The upper cover of a small folding quadcopter closes the hull and holds four arms on their pivots. From the ground at the centreline (y aft, z up), the pivots stand at x ±25.1, y −22.3 with tops at z 41.7, and at x ±29, y 43 with tops at z 15.2. Each pivot passes a 1.7 mm screw from below and has a seat, 3.95 mm wide and 0.8 mm deep, in its top, round at the front left (x +25.1) and elsewhere a slot 4.45 mm long that points there, to take up shrinkage; above it the arm's 4.2 mm bore needs a bearing. The hull's rim is at z 44.8 ahead of y 31 and at z 18.2 behind it. A battery 28 mm wide, its top at z 32.1, slides in from the tail and must not rise. A 9 x 6.4 mm button at y 31.3 and a 16.6 x 8.8 mm sensor cover at y −11.2 need openings, and so do three 3 mm infrared diodes: at y −2, z 44.8 on each side, and at z 36 in the tail. The nose, a piece of its own, meets the cover at y −35.7 within x ±14 and at y −40.8 beyond x ±21.5. Each rotor lifts up to 0.54 N, 82 mm from its pivot. Warm air must escape near the tail; 200,000 a year.

At 200,000 a year one ABS moulding can be cover, hinge pins and battery keeper together. The mould opens upward: the cavity forms the outside, the core everything within. Walls and roof are mostly 1.15 mm.

Four posts of about 4 mm hang from the roof as the arms' upper pins. Each ends 0.8 mm inside its pivot, where a screw clamps it, so the hull steadies the free end against the rotor's lift. A 1.35 mm pilot hole in each takes the screw from below, so the screws that close the shell also close the hinges.

Two ribs at x ±9 end at z 32.2, 0.1 mm above the battery, and their tail ends are bevelled to lead it in. Air leaves through four slots of 3.2 x 1.1 mm in two hollows near the tail, between louvre bars. The sides of the battery door and the rim's step at y 31 lean 3°, because the mould halves shut on each other there.

The model, in build123d:

```python
"""Top shell."""

import functools
import math
from build123d import *

WALL = 1.0
DRAFT = 1.0
TALL_DRAFT = 0.6  # deep walls, bosses and ribs
SHUT_OFF = 3.0  # seams, notches and stops lean so far where the halves of a mould shut on each other
DEEP_WALL, SKIRT_WALL = 1.2, 1.15  # flanks, deck and keel of the hull; sides of the top shell
COVE = 0.5
RIB = 1.0
PLAY = 0.25  # running fits between mouldings
SEAM = 0.1
LEAD_IN = 0.3
SLIP = 0.15  # seats of what is slipped in or glued
LARGE_PILOT = 1.35
LARGE_L = 5
ROOT_TOP = 12.0
JOURNAL_D = 7.0
POST_D = 4.0
POST_SPIGOT = 0.8
PIVOT_TOP = 9.2
HINGE_FLOAT = 0.1
FRONT_HINGE, FRONT_Z, FRONT_HEADING, FRONT_SWING = (25.1, -22.3), 32.5, -26, 115
REAR_HINGE, REAR_Z, REAR_HEADING, REAR_SWING = (29.0, 43.0), 6.0, 25, -117
TAIL_Y = 59.3
SPLIT_Z = 44.8
FLOOR_Z = 20.0
SKIRT_Z = REAR_Z + ROOT_TOP + 0.2
SPINE = [(-46, 54.7), (10, 52.4), (62, 45.3)]  # y, z on one arc
ROOF = 1.15  # spine, facets, wings and lugs, measured upright
FLANK = [(-44, 13.3, 16.5, 52.8), (-33, 13.3, 18.3, 50.6), (-22, 13.3, 21.0, 48.3), (-8, 13.3, 22.5, 47.2), (10, 13.3, 23.3, 45.9),
         (28, 13.1, 23.0, 44.9), (45, 12.6, 21.5, 44.0), (63, 11.6, 20.0, 42.8)]
SHOULDER_AT, SHOULDER_FACING = (14, -30.6, 51), (0.33, 1, 0.45)
NOSE_SEAM = [(14, -35.7, 6), (21.5, -40.8, 8), (60, -40.8)]
WAIST = [(21.7, 2.0), (20.6, 27.0), (20.6, 31.5)]
WING = [(23, -44), (23, -36), (31.3, -36), (33.0, -24.0, 16), (22.4, -5.5, 6), (22.4, 1.6)]
WING_HORN, WING_HORN_TOP = [(23, -45), (30.5, -45), (31.4, -33), (23, -33)], 50.2
HORN_WAY = [(24, -40.1), (29, NOSE_SEAM[-1][1]), (70, NOSE_SEAM[-1][1]), (70, -30), (24, -30)]  # the nose ends upright here, so that the wings' horns come down past it
TAIL = [(22.6, 31.6, 0.8), (22.6, 54.0, 1.5), (15.5, TAIL_Y, 3)]
SKIRT_Y = 31.0  # foot of the seam between flank and skirt; it leans forward
LUG, LUG_TOP = [(19, 31.0), (34.2, 37.2, 2), (34.3, 49.0, 2), (22, 56.6), (19, 55.0)], 25.0
LUG_EDGE, LUG_BEAD = 0.5, 1.2
SCOOP, SCOOP_FLOOR = [(13.7, 28.0), (19.8, 30.8), (19.4, 52.5), (13.1, 54.8)], ((28, 46.2), (55, 43.2))
LOUVRE_X, LOUVRES, LOUVRE_ANGLE = 16.5, (35.5, 42.5, 49.5), 48
SOCKET_Y = -11.2
SOCKET_SIZE = (16.6, 8.8)
CLIP_NOTCH = (1.1, 5.4)
SOCKET_SEAT_Z = 52.6
SOCKET_FRAME_Z = 46.8
CLIP_LEG_W = 2.4
NAIL_ROOM = (0.8, 1.4)
BUTTON_Y = 31.3
BUTTON_SIZE = (9.4, 7.0)
LAMP_X, LAMP_Y, LAMP_Z, LAMP_D, LAMP_EDGE = 22.2, -55.5, 48.5, 13.8, 0.4
BARREL_END = (23.1, -30.0, 48.0, 16.8, 16.2, 5.0)  # x, y, z, width, height, corner radius
SIDE_EYE_Y = -2.0
EYE_D = 3.0
SIDE_EYE_X = 18.5
TAIL_EYE = (55.1, 36.0)
EYE_RIB = 1.55
DECK_Z = FLOOR_Z + DEEP_WALL
BAY_PLAY = 0.1  # on each side of the battery
BATTERY_W = 28.0
BATTERY_Z = (DECK_Z + BAY_PLAY, DECK_Z + BAY_PLAY + 10.8)
KEEPER_X, KEEPER_Y = 9.0, (43.0, 46.5)  # two ribs of the top shell keep the battery off the main board
MAIN_HALF = 18.8


def outline(points, inset=0.0):
    """A sketch through corners (u, v) or (u, v, radius), moved inward by inset."""
    turn = math.copysign(1, sum(a[0] * b[1] - b[0] * a[1] for a, b in zip(points, points[1:] + points[:1])))
    points = points if turn > 0 else points[::-1]
    corners = []
    for before, at, after in zip(points[-1:] + points[:-1], points, points[1:] + points[:1]):
        come, go = (Vector(*at[:2]) - Vector(*before[:2])).normalized(), (Vector(*after[:2]) - Vector(*at[:2])).normalized()
        place = Vector(*at[:2]) + Vector(-come.Y - go.Y, come.X + go.X) * (inset / (1 + come.dot(go)))
        corners.append((place, max(at[2] - math.copysign(1, come.cross(go).Z) * inset, 0.4) if len(at) > 2 else 0))
    with BuildSketch() as sketch:
        Polygon(*[place for place, _ in corners], align=None)
        for place, radius in corners:
            if radius:
                fillet(sketch.vertices().sort_by_distance(place)[0], radius)
    return sketch.sketch


def both(half):
    """A half outline and its mirror image in x = 0."""
    return half + [(-p[0], *p[1:]) for p in half[::-1]]


def sides(points):
    """An outline on the +x side and the same on the -x side."""
    return [points, [(-p[0], *p[1:]) for p in points]]


def disc(d, *places):
    with BuildSketch() as sketch:
        with Locations(*[tuple(p[:2]) for p in places or [(0, 0)]]):
            Circle(d / 2)
    return sketch.sketch


def oblong(width, length, *places, radius=0.0, angle=0.0):
    with BuildSketch() as sketch:
        with Locations(*[tuple(p[:2]) for p in places or [(0, 0)]]):
            if radius * 2 >= min(width, length):
                SlotOverall(max(width, length), min(width, length), rotation=angle + 90 * (length > width))
            elif radius:
                RectangleRounded(width, length, radius, rotation=angle)
            else:
                Rectangle(width, length, rotation=angle)
    return sketch.sketch


def draw(sketch, start, end, draft=0.0, mode=Mode.ADD, on=Plane.XY):
    """Extrudes a sketch between two levels along a plane's normal; it narrows toward the end by its draft."""
    way, height = math.copysign(1, end - start), abs(end - start)
    with BuildPart() as feature:
        for face in sketch.faces():
            rim = face.edges()
            if draft and len(rim) == 1:  # a round boss or hole is a true cone
                with Locations(Plane(on.offset(start).from_local_coords(rim[0].arc_center), z_dir=on.z_dir * way)):
                    Cone(rim[0].radius, rim[0].radius - height * math.tan(math.radians(draft)), height, align=(Align.CENTER, Align.CENTER, Align.MIN))
            else:
                extrude(on.offset(start) * (face if face.normal_at().Z * way > 0 else -face), amount=height, taper=draft)
    return add(feature.part, mode=mode)


def cut(sketch, start, end, draft=0.0, on=Plane.XY):
    return draw(sketch, start, end, draft, Mode.SUBTRACT, on)


def lean(height):
    """How far a shut-off edge runs sideways over a height."""
    return height * math.tan(math.radians(SHUT_OFF))


def creases(solid, where, hollow=True):
    """The sharp hollow edges of a solid, or else its proud ones, whose middles lie where asked."""
    faces = {}
    for face in solid.faces():
        for edge in face.edges():
            faces.setdefault(edge, []).append(face)
    found = []
    for edge in (edge for edge in faces if len(faces[edge]) == 2 and where(edge @ 0.5)):
        one, other = [face.normal_at(edge @ 0.5) for face in faces[edge]]
        if one.get_angle(other) > 25 and solid.is_inside(edge @ 0.5 + (one - other).normalized() * 0.05) == hollow:
            found.append(edge)
    return found


def rounded(room, where):
    """The room within a shell, with its corners rounded where asked."""
    return room.solid().fillet(COVE, creases(room, where, hollow=False))


def pair(x, y):
    return [(x, y), (-x, y)]


def mirrored(shape, about=Plane.YZ):
    with BuildPart() as other:
        mirror(shape, about)
    return other.part


FORWARD = Plane.XZ  # sketches in (x, z); levels are -y
ACROSS = Plane.YZ  # sketches in (y, z); levels are x


def spine_z(y):
    """Height of the spine's arc."""
    arc = Edge.make_three_point_arc(*SPINE)
    return arc.arc_center.Y + math.sqrt(arc.radius**2 - (y - arc.arc_center.X) ** 2)


def barrel(inset=0.0, front=LAMP_Y):
    """A lamp barrel: round at the lens, squarer at the shoulder."""
    x, y, z, width, height, radius = BARREL_END
    with BuildPart() as part:
        with BuildSketch(Plane((LAMP_X, front, LAMP_Z), x_dir=(1, 0, 0), z_dir=(0, -1, 0))):
            RectangleRounded(LAMP_D - 2 * inset, LAMP_D - 2 * inset, LAMP_D / 2 - inset - 0.1)
        with BuildSketch(Plane((x, y, z), x_dir=(1, 0, 0), z_dir=(0, -1, 0))):
            RectangleRounded(width - 2 * inset, height - 2 * inset, radius - inset)
        loft(ruled=True)
        if not inset:
            fillet(part.edges().group_by(Axis.Y)[0], LAMP_EDGE)
    return part.part


def flank(inset=0.0):
    """What is carved from one side of the spine: a facet that runs out into the wing, and the shoulder's face in front."""
    drop = inset * ROOF / WALL
    with BuildPart() as part:
        for y, edge, foot, wing in FLANK:
            rise = (spine_z(y) - wing) / (foot - edge)
            with BuildSketch(FORWARD.offset(-y)):
                add(Pos(0, -drop) * outline([(edge - 4, spine_z(y) + 4 * rise), (foot, wing, 7), (38, wing - 0.6), (38, 64), (edge - 4, 64)]))
        loft()
        split(bisect_by=Plane(SHOULDER_AT, z_dir=SHOULDER_FACING).offset(-inset))
    return part.part


@functools.cache
def top_skin(inset=0.0):
    """Spine, wings, shoulders and tail down to the rear hinge lugs; open below."""
    with BuildPart() as skin:
        plan = outline(both(WING + WAIST + TAIL), inset * SKIRT_WALL / WALL - (SPLIT_Z - 10) * math.tan(math.radians(TALL_DRAFT)))
        draw(plan, 10, 58, TALL_DRAFT)
        with BuildSketch(ACROSS):
            with BuildLine():
                arc = ThreePointArc(*[(y, z - inset * ROOF / WALL) for y, z in SPINE])
                Polyline(arc @ 1, (SPINE[-1][0], 0), (SPINE[0][0], 0), arc @ 0)
            make_face()
        extrude(amount=40, both=True, mode=Mode.INTERSECT)
        add([barrel(inset), mirrored(barrel(inset))])
        for horn in sides(WING_HORN):
            draw(outline(horn, inset), SPLIT_Z - 4, WING_HORN_TOP - inset, TALL_DRAFT)
        add([flank(inset), mirrored(flank(inset))], mode=Mode.SUBTRACT)
        with BuildPart(mode=Mode.PRIVATE) as lug:
            draw(outline(LUG, inset - 0.04), REAR_Z + PIVOT_TOP - 1, LUG_TOP - inset * ROOF / WALL, DRAFT)
            if not inset:
                chamfer(lug.edges().group_by(Axis.Z)[-1], LUG_EDGE)
        add([lug.part, mirrored(lug.part)])
    return skin.part


def seam_plan(gap=0.0):
    """All that lies ahead of the nose's seam."""
    return outline(both([(NOSE_SEAM[-1][0], -70), *NOSE_SEAM[::-1]]), gap)


ARMS = [("front left", 1, 1, FRONT_HINGE, FRONT_Z, FRONT_HEADING, FRONT_SWING),
        ("rear right", -1, 1, (-REAR_HINGE[0], REAR_HINGE[1]), REAR_Z, 180 - REAR_HEADING, -REAR_SWING),
        ("front right", -1, -1, (-FRONT_HINGE[0], FRONT_HINGE[1]), FRONT_Z, 180 - FRONT_HEADING, -FRONT_SWING),
        ("rear left", 1, -1, REAR_HINGE, REAR_Z, REAR_HEADING, REAR_SWING)]
EYE_SEAT = EYE_D + SLIP
BAY_TOP = BATTERY_Z[1] + BAY_PLAY


def below_top_rim():
    """Side outline of all that lies under the top shell's rim."""
    return outline([(-80, 0), (80, 0), (80, SKIRT_Z), (SKIRT_Y + SEAM, SKIRT_Z), (SKIRT_Y + SEAM - lean(SPLIT_Z - SKIRT_Z), SPLIT_Z), (-80, SPLIT_Z)])


def scoop(points, grow):
    """The hollow of a tail vent, grown into the wall behind it."""
    (y0, z0), (y1, z1) = SCOOP_FLOOR
    with BuildPart() as part:
        draw(outline(points, -grow), 52, 38, 1.5)
        split(bisect_by=Plane((0, y0, z0 - grow), z_dir=(0, z0 - z1, y1 - y0)))
    return part.part


def u_notch(width, u, top):
    foot = width / 2 + lean(16)
    return outline([(u - foot, top - 16), (u + foot, top - 16), (u + width / 2 - 0.05, top, width / 2), (u - width / 2 + 0.05, top, width / 2)])


def battery_door():
    half, top = BATTERY_W / 2 + PLAY, BATTERY_Z[1] + PLAY
    return outline(both([(half + lean(top - SKIRT_Z + 1), SKIRT_Z - 1), (half, top, 0.4)]))


def button_outline(inset=0.0):
    width, length = BUTTON_SIZE
    return outline(both([(width / 2 + 0.1, BUTTON_Y - length / 2, 1.2), (width / 2 - 0.7, BUTTON_Y + length / 2, 1.6)]), inset)


def ahead_of_seam(gap=0.0):
    """The nose's side of its seam, which leans aft above the split."""
    with BuildPart() as part:
        draw(seam_plan(-gap - lean(75 - SPLIT_Z)), 75, 20, SHUT_OFF)
        if not gap:
            draw(seam_plan(), 20, 75)
            for way in sides(HORN_WAY):
                cut(outline(way), 20, 75)
    return part.part


def nail_rooms():
    """In the seat of the socket cover, under its notches."""
    return oblong(2, CLIP_NOTCH[1], *pair(SOCKET_SIZE[0] / 2 - 0.85, SOCKET_Y))


def top_coves(at):
    """Within the top shell: the roofs of the lugs, the rims of the wings, the creases of the spine and the tail's edge."""
    rim = at.Z > SPLIT_Z and abs(at.X) > WAIST[0][0] - 0.7 and -34 < at.Y < 0.8
    crease = abs(abs(at.X) - FLANK[0][1]) < 1 and -25 < at.Y < 50 and at.Z > SPLIT_Z
    return abs(at.Z - LUG_TOP + ROOF) < 0.1 or rim or crease or abs(at.X) < 1 and at.Y > 50 and at.Z > 30


@functools.cache
def make_top_shell():
    width, length = SOCKET_SIZE
    with BuildPart() as fittings:
        draw(oblong(width + 2.8, length + 2.8, (0, SOCKET_Y), radius=1), 56, SOCKET_SEAT_Z - ROOF, DRAFT)
        draw(oblong(width + 2.8, CLIP_NOTCH[1] + 2.6, (0, SOCKET_Y)), 56, SOCKET_SEAT_Z - NAIL_ROOM[1] - ROOF, DRAFT)
        draw(oblong(width + 1.2, CLIP_LEG_W + 2, (0, SOCKET_Y)), SOCKET_SEAT_Z, SOCKET_FRAME_Z, DRAFT)  # the barbs hook under its ends
        add([scoop(points, WALL) for points in sides(SCOOP)])
        for _, side, _, hinge, z, _, _ in ARMS:
            top = z + ROOT_TOP + 8
            with BuildPart(mode=Mode.PRIVATE) as socket:
                draw(disc(JOURNAL_D + PLAY + 2.3, hinge), top, z + ROOT_TOP + HINGE_FLOAT, TALL_DRAFT)
                cut(disc(JOURNAL_D + PLAY, hinge), z + ROOT_TOP, top, TALL_DRAFT)
                cut(oblong(10, 14, (hinge[0] - side * 4.5, hinge[1])), z + ROOT_TOP, top, TALL_DRAFT)  # open on the side where the motor's leads swing
                draw(disc(POST_D + 0.1, hinge), top, z + PIVOT_TOP - POST_SPIGOT, TALL_DRAFT)
                chamfer(socket.edges().group_by(Axis.Z)[0], LEAD_IN)
            add(socket.part)
        draw(oblong(EYE_RIB, 6, *pair(SIDE_EYE_X + EYE_RIB / 2 - 0.08, SIDE_EYE_Y)), 52, SPLIT_Z - 1.5, TALL_DRAFT)
        draw(oblong(6, EYE_RIB, (0, TAIL_EYE[0] + EYE_RIB / 2 - 0.1)), 48, TAIL_EYE[1] - 1.5, TALL_DRAFT)
        draw(oblong(RIB + 0.3, KEEPER_Y[1] - KEEPER_Y[0], *pair(KEEPER_X, sum(KEEPER_Y) / 2)), 49, BAY_TOP, TALL_DRAFT)
        cut(outline([(KEEPER_Y[1] - 2.4, BAY_TOP), (KEEPER_Y[1], BAY_TOP), (KEEPER_Y[1], BAY_TOP + 1.7)]), -KEEPER_X - 1, KEEPER_X + 1, on=ACROSS)
        add(top_skin(WALL / 2), mode=Mode.INTERSECT)
    with BuildPart() as shell:
        add(top_skin())
        add(rounded(top_skin(WALL), top_coves), mode=Mode.SUBTRACT)
        cut(below_top_rim(), -40, 40, on=ACROSS)
        add(ahead_of_seam(SEAM), mode=Mode.SUBTRACT)
        add(fittings.part)
        skirt = TAIL[0][0]
        for bead in sides([(skirt - 0.3, LUG_TOP - 0.3), (skirt + 0.2 + LUG_BEAD, LUG_TOP - 0.3), (skirt + 0.2 + LUG_BEAD, LUG_TOP + 0.2), (skirt - 0.3, LUG_TOP + LUG_BEAD + 0.5)]):
            draw(outline(bead), -TAIL[0][1] - 2.2, -TAIL[1][1] + 1, on=FORWARD)
        for way, points in zip((1, -1), sides(SCOOP)):
            with BuildPart(mode=Mode.PRIVATE) as hollow:
                add(scoop(points, 0))
                cut(oblong(14, 1.3, *[(way * LOUVRE_X, y) for y in LOUVRES], angle=way * LOUVRE_ANGLE), 42, 53, DRAFT)
            add(hollow.part, mode=Mode.SUBTRACT)
            cut(oblong(3.2, 1.1, *[(way * (LOUVRE_X - 0.6), y + 2.6) for y in LOUVRES[:2]], angle=way * LOUVRE_ANGLE), 41, 47)
        for _, _, _, hinge, z, _, _ in ARMS:
            cut(disc(LARGE_PILOT, hinge), z + PIVOT_TOP - POST_SPIGOT, z + PIVOT_TOP + LARGE_L if z == FRONT_Z else LUG_TOP - ROOF, TALL_DRAFT)
        cut(oblong(width + 0.3, length + 0.3, (0, SOCKET_Y), radius=0.5), 56, SOCKET_SEAT_Z)
        cut(oblong(width - 1.8, length - 1.6, (0, SOCKET_Y), radius=0.4), SOCKET_FRAME_Z, SOCKET_SEAT_Z, TALL_DRAFT)
        cut(oblong(width - 1.9, length, (0, SOCKET_Y)), SOCKET_FRAME_Z, SOCKET_SEAT_Z - ROOF)
        cut(nail_rooms(), SOCKET_SEAT_Z, SOCKET_SEAT_Z - NAIL_ROOM[1])
        cut(button_outline(), 46, 54)
        cut(u_notch(EYE_SEAT, SIDE_EYE_Y, SPLIT_Z + EYE_SEAT / 2), -30, 30, on=ACROSS)
        cut(u_notch(EYE_SEAT, 0, TAIL_EYE[1] + EYE_SEAT / 2), -70, -50, on=FORWARD)
        cut(battery_door(), -70, -56.5, on=FORWARD)
        fillet(creases(shell.part, lambda at: abs(at.X) > MAIN_HALF and 10 < at.Y < 20 and at.Z > SPLIT_Z), COVE)  # within the waist
    return shell.part


result = make_top_shell()
```
